This part closes the rod end of a 40 mm bore air cylinder, guides and seals its 14 mm rod, and takes one R 1/8 air fitting; 6,000 are needed a year. Measured from its face on the mounting flange, a 25 mm flange hole centres it, four M6 screws on a 26 mm square enter 8.2 mm, the fitting's axis is at 12 mm on a 47 mm outside diameter, and the tube's mouth is at 18 mm, with a 42.4 mm gasket seat and then an M42 × 1 female thread from 20.5 to 26.5 mm. Screwed tight against the face at 18 mm, the tube must bring its own air port into line with this one. It houses a 14 × 20 × 3.6 mm lip seal, a bushing 17.05 mm outside and 10 mm long, a 39 × 1.5 mm O-ring, and a soft stop ring (32.9 mm outside, 26 mm inside, 34.3 mm over its 1.2 mm bead) whose back lies at 24 mm, and must hold about 1,260 N at 1.0 MPa.

Seal, bushing and tube thread must share one axis, or the rod binds. I turn the cover from 6061-T6 bar and cut all three in one chucking, then mill the flats and holes, with the port at a set angle from the tube thread's start so that the two ports end in line, and hard anodise it, with threads and bushing seat masked.

Apart from the seal groove, the bore steps outward from the front. A 14.5 mm nose comes first, then a 20 mm seal groove 4 mm wide, a 17 mm bushing seat that gives 0.05 mm of press, a 26 mm air recess, and a 33 mm seat with a 34.4 mm undercut for the stop ring.

The port is drilled 13 mm deep with a flat bottom. It breaks into the corner of the air recess and leaves 2 mm of metal over the bushing seat.

The O-ring groove has a 40 mm root, which squeezes the 1.5 mm cord to 1.2 mm. About 5.3 mm of full thread engages, ample for 1,260 N. Two flats, 44 mm across, take a wrench for screwing on the tube.

The part in FreeCAD (millimetres):

```python
"""Rod cover."""

import math
import FreeCAD as App
import Part
from FreeCAD import Vector

TUBE_D = 47
COVER_L = 18
FLATS_AF = 44
EDGE, SMALL_EDGE = 0.5, 0.2
BOSS_D, BOSS_H, BOSS_PLAY = 25, 2, 0.06  # centring boss, in the flange's hole
BOLT_D, BOLT_CORE, BOLT_SQUARE = 6, 5, 26  # four M6 in the face on the flange
BOLT_DEPTH, BOLT_DRILLED = 10, 11.6
PORT_D = 9.73
PORT_CORE = 8.6
PORT_THREAD_L, PORT_MOUTH_D = 9.9, 11  # chamfered all round on the curved outside; 7.4 of full thread lie between chamfer and tap's lead
FRONT_PORT_Z = 12
FRONT_PORT_DEPTH = 13
JOINT_D = 42
JOINT_L = 8.5
JOINT_LEAD = 0.7
GASKET_ROOT_D = 40
GASKET_GROOVE_W = 2.15
NOSE_D, NOSE_L = 14.5, 1.5  # lip in front of the rod seal
ROD_GROOVE_D, ROD_GROOVE_W, BUSH_LAND = 20, 4, 1
BUSH_D = 17
BUSH_L = 10
BUSH_Z = NOSE_L - BOSS_H + ROD_GROOVE_W + BUSH_LAND
FRONT_RECESS_D = 26
BUMPER_A_D, BUMPER_A_L, BUMPER_A_PROUD = 33, 4, 1.5  # it gives 1.1 at its rated 0.52 J and full pressure
BUMPER_A_UNDERCUT_D, BUMPER_A_BEAD_L = 34.4, 1.3
BUMPER_A_Z = COVER_L + JOINT_L + BUMPER_A_PROUD - BUMPER_A_L


def tan(degrees):
    return math.tan(math.radians(degrees))


def point_length(d):
    """Length of a twist drill's point."""
    return d / 2 / tan(59)


def half_section(*corners):
    """Face to revolve about z, from corners given as (diameter, z)."""
    points = [Vector(d / 2, 0, z) for d, z in corners]
    return Part.Face(Part.makePolygon(points + points[:1]))


def revolve(section):
    """Full turn of a half section about z."""
    return section.revolve(Vector(0, 0, 0), Vector(0, 0, 1), 360)


def groove(inner_d, outer_d, z, width):
    """Half section of a plain ring or groove."""
    return half_section((inner_d, z), (outer_d, z), (outer_d, z + width), (inner_d, z + width))


def tapped_hole(d, depth, core, drilled, mouth, flat=False):
    """The room of a countersunk blind thread, from z = 0 down."""
    bottom = -drilled if flat else -drilled - point_length(core)
    return revolve(half_section((0, 0), (mouth, 0), (d, (d - mouth) / 2), (d, -depth), (core, -depth), (core, -drilled), (0, bottom)))


def bolt_hole():
    return tapped_hole(BOLT_D, BOLT_DEPTH, BOLT_CORE, BOLT_DRILLED, BOLT_D + EDGE)


def port(depth):
    return tapped_hole(PORT_D, PORT_THREAD_L, PORT_CORE, depth, PORT_MOUTH_D, flat=True)


def port_placement(z):
    return App.Placement(Vector(0, TUBE_D / 2, z), App.Rotation(Vector(1, 0, 0), -90))


def square(side):
    """Corners of a square pattern of holes."""
    return [(x * side / 2, y * side / 2) for x, y in ((1, 1), (-1, 1), (-1, -1), (1, -1))]


def wrench_flats(across, d, z, length):
    """What two flats take off a round piece."""
    return [Part.makeBox(d, d, length, Vector(x, -d / 2, z)) for x in (-across / 2 - d, across / 2)]


boss_d, end = BOSS_D - BOSS_PLAY, COVER_L + JOINT_L
cover = revolve(half_section(
    (0, -BOSS_H), (boss_d - 2 * EDGE, -BOSS_H), (boss_d, EDGE - BOSS_H), (boss_d, 0),
    (TUBE_D - 2 * EDGE, 0), (TUBE_D, EDGE), (TUBE_D, COVER_L - SMALL_EDGE), (TUBE_D - 2 * SMALL_EDGE, COVER_L),
    (JOINT_D, COVER_L), (JOINT_D, end - JOINT_LEAD), (JOINT_D - 2 * JOINT_LEAD, end), (0, end)))
cover = cover.cut(revolve(groove(GASKET_ROOT_D, JOINT_D, COVER_L, GASKET_GROOVE_W)))
# Stepped bore: nose, bushing seat, air recess, bumper seat
cover = cover.cut(revolve(half_section(
    (0, -BOSS_H), (NOSE_D, -BOSS_H), (NOSE_D, BUSH_Z), (BUSH_D, BUSH_Z),
    (BUSH_D, BUSH_Z + BUSH_L - EDGE), (BUSH_D + 2 * EDGE, BUSH_Z + BUSH_L), (FRONT_RECESS_D, BUSH_Z + BUSH_L),
    (FRONT_RECESS_D, BUMPER_A_Z), (BUMPER_A_D, BUMPER_A_Z), (BUMPER_A_D, end - EDGE), (BUMPER_A_D + 2 * EDGE, end),
    (0, end))))
cover = cover.cut(revolve(groove(NOSE_D, ROD_GROOVE_D, NOSE_L - BOSS_H, ROD_GROOVE_W)))
cover = cover.cut(revolve(groove(BUMPER_A_D, BUMPER_A_UNDERCUT_D, BUMPER_A_Z, BUMPER_A_BEAD_L)))
for flat in wrench_flats(FLATS_AF, TUBE_D, 0, COVER_L):
    cover = cover.cut(flat)
cover = cover.cut(port(FRONT_PORT_DEPTH).transformed(port_placement(FRONT_PORT_Z).toMatrix()))
for x, y in square(BOLT_SQUARE):
    place = App.Placement(Vector(x, y, 0), App.Rotation(Vector(1, 0, 0), 180))
    cover = cover.cut(bolt_hole().transformed(place.toMatrix()))

result = cover.removeSplitter()
Part.show(result)
```
